This panel closes the back of a pool cleaner's shell and is the lower half of its carrying handle. Positions in mm from the floor and the cleaner's middle, rear to +x.

What it must do:
- Continue the shell's outer surface behind the shell's rear edge. From the side, that edge leans back 22° above (x 127, z 180), and runs down through (133, 147) to (157, 109). Below z = 180 the panel lies between the shell's sides.
- Screw to two shell lugs at x = 162, y = ±60, z = 270, and two deck lugs at x = 140, y = ±103, z = 95.5, all with 3.5 mm screws from behind.
- Let a hand reach through from an opening in the shell's top, x = 86 to 126, and give wet fingers a grip.
- Carry a 100 N lift from the upper screws to the lower ones.
- Clear the rear tyres: radius 46 about x = 135, z = 45, outside y = ±152.
- Let water drain.
- Stand sun and chlorine. 60,000 a year.

The panel dries in the sun after every use, so I mould it in ASA, with 2.5 mm walls. All screws come from behind, and the mould opens that way too, so the wells, their holes and the hand opening need no slides.

The hand passes over a sloping floor and out under an arched top edge. Under the handle stand 37 ribs, about 1.5 mm thick at the root, at a 6 mm pitch. They fill its hollow to a shape that fingers can close on, without a thick lump of plastic that would sink. They are cut lower beneath the shell's two lugs. Their roots are six tenths as thick as the 2.5 mm wall behind them, which is the usual limit; at 2.2 mm, nearly nine tenths, each rib would draw a sink line on the handle's outer face. Their draft leaves about 0.8 mm at their front ends.

The lift runs down the side rims, 50 N in each. At z = 180 each rim steps inward to pass between the shell's sides, and a thin wall would bend at that step. A wedge inside, 15 mm high, carries the force across. A slot 146 mm long near the bottom lets water out.

CAD program (CadQuery, mm):

```python
"""Rear panel."""

import math
import cadquery as cq

WALL, SHELL_WALL = 2.5, 3
DRAFT = 1.0
PIN_DRAFT = 0.5


def slope(angle):
    return math.tan(math.radians(angle))


PANEL_SCREW_Y, PANEL_SCREW_Z, PANEL_SCREW_X = 103, 95.5, 140
HANDLE_SCREW_Y, HANDLE_SCREW_Z, HANDLE_SCREW_X = 60, 270, 162
SKIRT_RING = [(-167, 0, 103), (-166, 50, 103), (-162, 96, 104), (-153, 126, 106), (-135, 149, 108), (-105, 164, 109), (-60, 172, 107), (0, 175, 103), (60, 176, 99), (120, 172, 96), (195, 150, 94)]
LEDGE_RING = [(-144, 0, 127), (-143, 48, 127), (-140, 88, 127), (-132, 116, 127), (-116, 140, 127), (-92, 156, 125), (-55, 167, 121), (0, 172.5, 115), (60, 175.3, 109), (120, 171.5, 106), (195, 149.5, 104)]
WAIST_RING = [(-141, 0, 186), (-140, 47, 186), (-136, 86, 186), (-128, 113, 186), (-113, 136, 186), (-90, 152, 186), (-54, 163, 185), (0, 169, 181), (60, 172, 175), (120, 169, 168), (195, 147, 162)]
SHOULDER_RING = [(-131, 0, 212), (-130, 44, 212), (-126, 80, 211), (-119, 105, 211), (-105, 126, 211), (-84, 142, 211), (-50, 153, 211), (0, 159, 211), (60, 161, 211), (120, 154, 223), (195, 132, 236)]
BROW_RING = [(-103, 0, 235), (-102, 38, 234), (-99, 66, 233), (-93, 87, 232), (-82, 105, 232), (-66, 118, 233), (-40, 127, 235), (0, 134, 238), (60, 135, 245), (120, 110, 274), (195, 72, 296)]
CREASE_BLEND = 2
SKIRT_DRAFT = 2
ROOF_EDGE_R = 9
SHOULDER_BLENDS = [5, 5, 5, 5, 5, 5, 5, 5, 6, 14, 22]  # along the ring
ROOF = [(-210, 220, 16), (-110, 228, 16), (-30, 234.5, 16), (30, 239, 16), (62, 242, 16), (87, 249, 17), (107, 262, 19), (124, 275, 23), (140, 283, 27), (157, 285, 28), (175, 284, 28), (215, 276, 28)]  # x, z, drop at y = 190
NOTCH, EAR, REAR_LEAN, PANEL_BAND = (127, 180), (157, 109), 22, 9
RIM_LAP_Y, RIM_LAP_H = 158.2, 14  # inside the rear panel's rim, at the notch
GRIP_FINS, GRIP_PITCH = 37, 6


def outline(corners, plane, inset=0.0):
    """A closed wire through clockwise corners (x, y, radius), moved inward all round."""
    points = [cq.Vector(x, y, 0) for x, y, _ in corners]
    bends = []
    for k, (p, (*_, r)) in enumerate(zip(points, corners)):
        a, b = (p - points[k - 1]).normalized(), (points[(k + 1) % len(points)] - p).normalized()
        m, n = cq.Vector(a.y, -a.x, 0), cq.Vector(b.y, -b.x, 0)
        mitre = (m + n) * (1 / (1 + m.dot(n)))
        p = p + mitre * inset
        if r:
            side = 1 if a.cross(b).z < 0 else -1  # -1 at a hollow corner
            r -= side * inset
            reach = r * (b - a).Length / (b + a).Length
            bends.append([p - a * reach, p + (mitre - mitre.normalized()) * (r * side), p + b * reach])
        else:
            bends.append([p])
    edges = []
    for bend, after in zip(bends, bends[1:] + bends[:1]):
        if len(bend) == 3:
            edges.append(cq.Edge.makeThreePointArc(*bend))
        edges.append(cq.Edge.makeLine(bend[-1], after[0]))
    return cq.Wire.assembleEdges(edges).moved(plane.location)


def across(x):
    """The plane of a rear view at x: y, z."""
    return cq.Plane.named("YZ", origin=(x, 0, 0))


def drafted(corners, x0, x1, inset=0.0):
    """The outline seen from behind, drawn from x0 to x1 and narrowing by the draft."""
    ends = [outline(corners, across(x), inset + abs(x - x0) * slope(DRAFT)) for x in (x0, x1)]
    return cq.Workplane(obj=cq.Solid.makeLoft(ends, True))


def block(x0, x1, y0, y1, z0, z1):
    return cq.Workplane("XY", origin=(x0, y0, z0)).box(x1 - x0, y1 - y0, z1 - z0, centered=False)


def whole(ring):
    return [cq.Vector(x, -y, z) for x, y, z in ring[:0:-1]] + [cq.Vector(*p) for p in ring]


def blended(rows, blends):
    """Strips between rows of points, with each crease between them rounded over its row of blends."""
    strips, last = [], rows[0]
    for k, row in enumerate(blends, 1):
        before, after = ([p + (q - p).normalized() * blend for p, q, blend in zip(rows[k], rows[k + way], row)] for way in (-1, 1))
        strips += [[last, before], [before, [(a + p * 2 + b) * 0.25 for a, p, b in zip(before, rows[k], after)], after]]
        last = after
    return strips + [[last, rows[-1]]]


def skin(strips, curve):
    faces = []
    for strip in strips:
        curves = [curve(row) for row in strip]
        if len(curves) == 2:
            faces.append(cq.Face.makeRuledSurface(*curves))
        else:
            wires = [cq.Wire.assembleEdges([c]) for c in curves]
            faces.append(cq.Solid.makeLoft(wires).Faces()[0])
    return faces


def flanks(inset=0.0):
    """Skirt, ledge, side and shoulder of the shell as a solid, inset from the outer face."""
    rings = [whole(r) for r in (SKIRT_RING, LEDGE_RING, WAIST_RING, SHOULDER_RING, BROW_RING)]
    steps = [0.0]
    for a, b in zip(rings[0], rings[0][1:]):
        steps.append(steps[-1] + (b - a).Length)

    def curve(ring):
        return cq.Edge.makeSpline(ring, parameters=steps)

    def along(ring):
        line = curve(ring)
        return [line.tangentAt(s, mode="parameter") for s in steps]

    def flared(ring, z, angle):
        return [cq.Vector(p.x, p.y, z) + cq.Vector(0, 0, 1).cross(t).normalized() * ((p.z - z) * slope(angle)) for p, t in zip(ring, along(ring))]

    rings = [flared(rings[0], 5, SKIRT_DRAFT), *rings, flared(rings[-1], 320, 3)]
    if inset:
        moved = []
        for k, ring in enumerate(rings):
            row = []
            for i, (p, t) in enumerate(zip(ring, along(ring))):
                below, above = rings[max(k - 1, 0)][i], rings[k + 1][i] if k < len(rings) - 2 else p
                normals = [t.cross(v).normalized() for v in (p - below, above - p) if v.Length > 0]
                mean = sum(normals, cq.Vector(0, 0, 0)).normalized()
                row.append(p + mean * (inset / mean.dot(normals[0])))
            moved.append([cq.Vector(q.x, q.y, p.z) for p, q in zip(ring, row)] if k in (0, len(rings) - 1) else row)
        rings = moved
    strips = blended(rings[:5], [[CREASE_BLEND] * len(steps)] * 2 + [SHOULDER_BLENDS[:0:-1] + SHOULDER_BLENDS])
    strips[-1:] = [[*strips[-1], rings[5]], rings[5:]]
    faces = skin(strips, curve)
    ends = [e for e in cq.Shell.makeShell(faces).Edges() if e.Center().y > 1 and abs(e.startPoint().y - e.endPoint().y) < 100]
    back = [cq.Face.makeRuledSurface(e, e.mirror("XZ")) for e in ends]
    caps = [cq.Face.makeFromWires(cq.Wire.assembleEdges([curve(r), cq.Edge.makeLine(r[-1], r[0])])) for r in (rings[0], rings[-1])]
    return cq.Workplane(obj=cq.Solid.makeSolid(cq.Shell.makeShell(faces + back + caps)))


def inward(points, inset):
    """A side profile that runs toward the nose, moved into the shell."""
    ways = [cq.Vector(*points[min(k + 1, len(points) - 1)][:2]) - cq.Vector(*points[max(k - 1, 0)][:2]) for k in range(len(points))]
    return [(p[0] - w.y / w.Length * inset, p[1] + w.x / w.Length * inset) for p, w in zip(points, ways)]


def roof(inset=0.0):
    """All that lies under the crowned top and the ramp up to the handle."""
    line = inward(ROOF[::-1], inset)
    steps = [-x for x, *_ in ROOF[::-1]]
    wires = []
    for y in (-190, 0, 190):
        top = [cq.Vector(x, y, z - drop * abs(y) / 190) for (x, z), (*_, drop) in zip(line, ROOF[::-1])]
        feet = [top[-1], cq.Vector(top[-1].x, y, 0), cq.Vector(top[0].x, y, 0), top[0]]
        wires.append(cq.Wire.assembleEdges([cq.Edge.makeSpline(top, parameters=steps), *(cq.Edge.makeLine(a, b) for a, b in zip(feet, feet[1:]))]))
    return cq.Workplane(obj=cq.Solid.makeLoft(wires))


def hull(inset=0.0):
    """The shell's form without its crown, running on below the hem and behind the rear edge."""
    body = flanks(inset).intersect(roof(inset))
    if not inset:
        body = body.faces(">Z").edges().filter(lambda e: e.BoundingBox().xlen > 30).fillet(ROOF_EDGE_R)
    return body


def rear_x(z):
    return NOTCH[0] + (z - NOTCH[1]) * slope(REAR_LEAN)


def rear_edge(shift=0):
    """The shell's rear edge seen from the side, from above the handle down to the ear."""
    return [(x + shift, z) for x, z in [(rear_x(330), 330), NOTCH, (NOTCH[0] + 1, 165), (NOTCH[0] + 6, 147), EAR]]


def behind_shell(shift=0):
    points = [*rear_edge(shift), (EAR[0] + shift, 60), (270, 60), (270, 330)]
    return cq.Workplane("XZ").polyline(points).close().extrude(260, both=True)


def tunnel(grow=0.0):
    """The way for the hand, from the top of the shell back through the rear panel."""
    mouths = [(84, 126.5, 240, 14), (178, 133.5, 192, 26)]  # x, half width, floor, corner
    wires = []
    for x, half, floor, corner in mouths:
        y, z, r = half + grow, floor - grow * 1.1, corner + grow
        wires.append(outline([(-y, z + 120, r), (y, z + 120, r), (y, z, r), (-y, z, r)], across(x)))
    return cq.Workplane(obj=cq.Solid.makeLoft(wires, True))


def lintel():
    """All that lies under the top edge of the rear panel's opening."""
    rise = 255 - 243
    r = (145**2 + rise**2) / (2 * rise)
    return cq.Workplane(obj=cq.Solid.makeCone(r, r - 110 * slope(DRAFT), 110, cq.Vector(190, 0, 255 - r), cq.Vector(-1, 0, 0)))


def panel_side(inset=0.0):
    """The rear panel from the side: all that lies before its outer face."""
    back = [(rear_x(330) + PANEL_BAND, 330), (NOTCH[0] + PANEL_BAND, NOTCH[1]), (NOTCH[0] + 6, 166), (NOTCH[0] + 10, 149), (EAR[0] + 5, EAR[1]), (PANEL_SCREW_X + 4, 83)]
    corners = [(x, z, 9 if 100 < z < 200 else 0) for x, z in [*back, (60, 83), (60, 330)]]
    side = outline(corners, cq.Plane.named("XZ", origin=(0, 200, 0)), inset)
    return cq.Workplane(obj=cq.Solid.extrudeLinear(side, [], cq.Vector(0, -400, 0)))


def apron(inset=0.0):
    """The lower part of the rear panel from behind; it lies between the shell's ears and clears the tyres."""
    half = [(160.7, NOTCH[1] + 8), (162.6, 112), (148, 95), (148, 84)]
    corners = [(y, z, 4) for y, z in [*half, *((-y, z) for y, z in half[::-1])]]
    plan = [(120, 166.5 - inset), (166, 155 - inset), (166, inset - 155), (120, inset - 166.5)]
    return drafted(corners, 122, 166, inset).intersect(cq.Workplane("XY", origin=(0, 0, 80)).polyline(plan).close().extrude(120))


def rim_laps():
    """At the notch the panel's rim steps in between the shell's ears; a wedge on its inside carries the lift on the handle across the step."""
    low, top = NOTCH[1] - 1, NOTCH[1] + RIM_LAP_H
    wedge = [(RIM_LAP_Y, low, 0), (RIM_LAP_Y + 1.5, top, 0), (RIM_LAP_Y + 2 * WALL, top, 0), (RIM_LAP_Y + 2 * WALL, low, 0)]
    return drafted(wedge, rear_x(top) + PANEL_BAND, NOTCH[0] - 5).mirror("XZ", union=True)


def screw_wells(grow=0.0):
    seats = [(HANDLE_SCREW_X, HANDLE_SCREW_Y, HANDLE_SCREW_Z), (PANEL_SCREW_X, PANEL_SCREW_Y, PANEL_SCREW_Z)]
    r, start = 7.4 / 2 + grow, 0 if grow else WALL
    h = 24 - start
    wells = [cq.Solid.makeCone(r, r + h * slope(DRAFT), h, cq.Vector(x + start, s * y, z), cq.Vector(1, 0, 0)) for x, y, z in seats for s in (1, -1)]
    return cq.Workplane(obj=cq.Compound.makeCompound(wells))


def grip_fins():
    fins = []
    root, end = 1.65 / 2, 1.65 / 2 - 52 * slope(PIN_DRAFT)  # about 1.5 at the root, six tenths of the wall, against sink lines
    for k in range(GRIP_FINS):
        y = GRIP_PITCH * (k - (GRIP_FINS - 1) / 2)
        sag = 10 * (y / 108) ** 2
        top, tip = (HANDLE_SCREW_Z - 5.5, 135) if abs(abs(y) - HANDLE_SCREW_Y) < 9 else (277 - 1.2 * sag, 128)  # lower under the shell's lugs
        side = [(178, 249 - sag * 0.7), (178, top + 0.6), (137, top - 0.6), (tip, top - 3 - (135 - tip) / 2), (143, 261 - sag * 0.8)]
        plan = [(178, y - root), (178, y + root), (126, y + end), (126, y - end)]
        fin = cq.Workplane("XZ", origin=(0, y, 0)).polyline(side).close().extrude(2, both=True)
        fin = fin.intersect(cq.Workplane("XY", origin=(0, 0, 220)).polyline(plan).close().extrude(80))
        fins += fin.solids().vals()
    return cq.Workplane(obj=cq.Compound.makeCompound(fins))


def make_rear_panel():
    upper = block(100, 200, -200, 200, NOTCH[1], 300)
    outer_apron = (
        apron()
        .intersect(behind_shell(-4).union(block(PANEL_SCREW_X - 4, 200, -200, 200, 80, EAR[1])))
        .cut(block(0, 200, -200, 200, NOTCH[1] + 0.5, 300))
    )
    outer = hull().intersect(behind_shell(0.3).intersect(upper)).union(outer_apron).intersect(panel_side())
    room = (
        hull(WALL)
        .intersect(upper)
        .union(apron(WALL).cut(block(0, 200, -200, 200, NOTCH[1] + 1, 300)))
        .intersect(panel_side(WALL))
        .cut(rim_laps())
    )
    fins = grip_fins().union(screw_wells(2)).intersect(panel_side(1))
    floor = tunnel(WALL).intersect(lintel()).intersect(roof(SHELL_WALL + 0.4)).intersect(panel_side(1))
    screws = [(s * y, z) for y, z in ((HANDLE_SCREW_Y, HANDLE_SCREW_Z), (PANEL_SCREW_Y, PANEL_SCREW_Z)) for s in (1, -1)]
    holes = cq.Workplane("YZ", origin=(130, 0, 0)).pushPoints(screws).circle(3.9 / 2).extrude(40)
    drain_slot = (
        cq.Workplane("YZ", origin=(150, 0, EAR[1] - 1))
        .sketch()
        .rect(146, 3.5)
        .vertices()
        .fillet(1.7)
        .finalize()
        .extrude(20)
    )
    return (
        outer.cut(room)
        .union(floor)
        .union(fins)
        .cut(tunnel().intersect(lintel()))
        .cut(screw_wells())
        .cut(holes)
        .cut(drain_slot)
    )


result = make_rear_panel()
```
